On a winding head, a toothed belt climbs from a low countershaft to the motor above it. A steel sheet cover encloses the drive, but its top is too low for this belt. This part covers what rises out of it, and keeps fingers and winding wire away.

Datum: the countershaft's axis for height and width, and the rear face of the motor's plate for depth.

- Cover: flat top at 43.5 mm, 1.5 mm thick, with an opening 59 mm wide that reaches back to 28 mm.
- Motor pulley: axis at 85 mm, 54 mm across its flanges, from 7 to 20 mm deep. The motor's shaft ends at 25 mm. The motor can be raised by 3 mm to tighten the belt.
- Motor plate: 90 mm wide, up to 130 mm high.
- The pulley turns at 3000 rpm, and the head travels 115 mm at each cycle.
- The part comes off together with the cover.
- 80 a year.

The motor's plate already shuts off the front, and the cover the bottom. What is left is a box with a back, two sides and a top. I fold it from 1.5 mm DC01, the simplest way at 80 a year, and weld it to the cover, so the two come off as one and no screws between them can shake loose on the moving head.

- Width 65 mm: inside it is 62 mm, which leaves 4 mm beside the pulley's flanges. The walls stand on the cover just outside its opening.
- Top at 119 mm: the flanges reach 85 + 27 = 112 mm, or 115 mm with the motor raised. Under the 1.5 mm sheet, 2.5 mm are then still free.
- Back at 31 mm: its inner face is 4.5 mm behind the end of the shaft.
- Front edge 0.5 mm behind the motor's plate: too narrow for a finger, yet the sheet doesn't rub when the plate is moved.
- Upper side edges: welded shut. Sides that end at 116 mm and a top only 59 mm wide, where the bends at the back end, leave a slot of 2.1 mm along each edge, where loose wire can get in to the belt. So in front of these bends the sides go up to 117.5 mm, and the top is 65 mm wide and lies on them. A drop of weld fills the hole, about 2 mm across, that the bends leave at each upper rear corner.

The blank is cut by laser, and the hood is powder-coated together with the cover.

CAD program (build123d, mm):

```python
"""Motor hood. x and z are measured from the countershaft's axis, z up; y points to the rear, and the rear face of the motor's plate is at y = 212."""

import math
from functools import cache
from build123d import *

UP = (0, 0, 1)
RIGHT = (1, 0, 0)
BACK = (0, 1, 0)
ADD = Mode.ADD


def both(size):
    return (-size, size)


SHEET = 1.5
HOUSING_U = (142, 212)
COUNTER_TOP = 42
GUARD_TOP = COUNTER_TOP + SHEET
GUARD_GAP = 0.5
HOOD_W = 65
HOOD_U = 243
HOOD_TOP = 119
PLANES = {"x": Plane.YZ, "y": Plane.XZ, "z": Plane.XY}
WAYS = {"x": RIGHT, "y": BACK, "z": UP}


def span(size):
    return (min(size), max(size)) if isinstance(size, tuple) else (-size / 2, size / 2)


def first_plane(axis, ends):
    return PLANES[axis].offset(span(ends)[0] * (-1 if axis == "y" else 1))


def pull(sketch, axis, ends, mode):
    extrude(sketch.sketch, span(ends)[1] - span(ends)[0], dir=WAYS[axis], mode=mode)


def folded(axis, ends, path, t=SHEET):
    """Sheet bent at right angles, inside radius t; path is its outside."""
    points = [Vector(*p) for p in path]
    runs = [(b - a).normalized() for a, b in zip(points, points[1:])]
    inward = [Vector(-r.Y, r.X) * math.copysign(t, runs[0].cross(runs[1]).Z) for r in runs]
    inner = [p + n for p, n in zip(points, [inward[0], *[a + b for a, b in zip(inward, inward[1:])], inward[-1]])]
    with BuildSketch(first_plane(axis, ends)) as s:
        with BuildLine():
            FilletPolyline(*points, radius=2 * t)
            FilletPolyline(*inner, radius=t)
            Line(points[0], inner[0])
            Line(points[-1], inner[-1])
        make_face()
    pull(s, axis, ends, ADD)


@cache
def make_motor_hood():
    x, front, bend = HOOD_W / 2, HOUSING_U[1] + GUARD_GAP, 2 * SHEET
    with BuildPart() as p:
        folded("z", (GUARD_TOP, HOOD_TOP - bend), [(-x, front), (-x, HOOD_U), (x, HOOD_U), (x, front)])
        folded("x", both(x - bend), [(HOOD_U, GUARD_TOP), (HOOD_U, HOOD_TOP), (front, HOOD_TOP)])
        # In front of the bends at the back, the sides go up to the top, which lies on them; these seams are welded shut
        ends = (front, HOOD_U - bend)
        with BuildSketch(first_plane("y", ends)) as s:
            with Locations((0, HOOD_TOP - SHEET)):
                Rectangle(HOOD_W, bend)
            with Locations((0, HOOD_TOP - 1.5 * SHEET)):
                Rectangle(HOOD_W - 2 * SHEET, SHEET, mode=Mode.SUBTRACT)
        pull(s, "y", ends, ADD)
        with Locations(*[(u, HOOD_U - 1.5 * SHEET, HOOD_TOP - 1.5 * SHEET) for u in both(x - 1.5 * SHEET)]):
            Sphere(1.6)  # a drop of weld fills the hole that the bends leave at each corner
    return p.part


result = make_motor_hood()
```
